A torsion spring opens the knuckle of a robotic finger, and its coils need something to lean on so that they stay round the joint's axis while the finger bends by 90 degrees. The spring has four turns of 0.7 mm wire, 12.5 mm inside when the finger is open and 11.7 mm when it is shut, and its legs push the coils sideways with up to 4 N. This support sits on a bronze bush 5.2 mm in diameter, in a 3.9 mm gap between a blade and a fork's cheek that turn against each other. It runs dry, and the yearly need is 100.

Acetal slides on both bronze and spring wire without oil, and a side load of 4 N is nothing to it. The part is a plain sleeve, turned, reamed and parted from rod.

The outside is set by the shut finger, when the coils are tightest: 11.2 mm leaves 0.5 mm inside the 11.7 mm coils, so they never grip. When the finger is open the play is 1.3 mm, small enough to keep the coils near the axis.

The bore is 5.3 mm, 0.1 mm over the bush, so the sleeve can turn with whichever side drags it. A length of 3.7 mm supports all four coils and leaves 0.2 mm between blade and cheek. The outer edges are broken by 0.15 mm, so they don't scrape the wire.

CAD program (CadQuery, mm):

```python
"""Knuckle arbor."""

import cadquery as cq

BUSH_STEP_D = 5.2
ARBOR_L = 3.7
KNUCKLE_SPRING = dict(wire=0.7, r=6.6, turns=4, pitch=0.72, back=12, front=16, preload=75, arbor=11.2)  # 17 to 37 N mm: it holds the digit open with the palm down


def sleeve(bore, d, z0, z1, c=0.15):
    """Half section of a bush with chamfered ends."""
    return [(bore / 2, z0), (d / 2 - c, z0), (d / 2, z0 + c), (d / 2, z1 - c), (d / 2 - c, z1), (bore / 2, z1)]


KNUCKLE_ARBOR = sleeve(BUSH_STEP_D + 0.1, KNUCKLE_SPRING["arbor"], -ARBOR_L / 2, ARBOR_L / 2)

result = cq.Workplane("XZ").polyline(KNUCKLE_ARBOR).close().revolve(360, (0, 0, 0), (0, 1, 0))
```
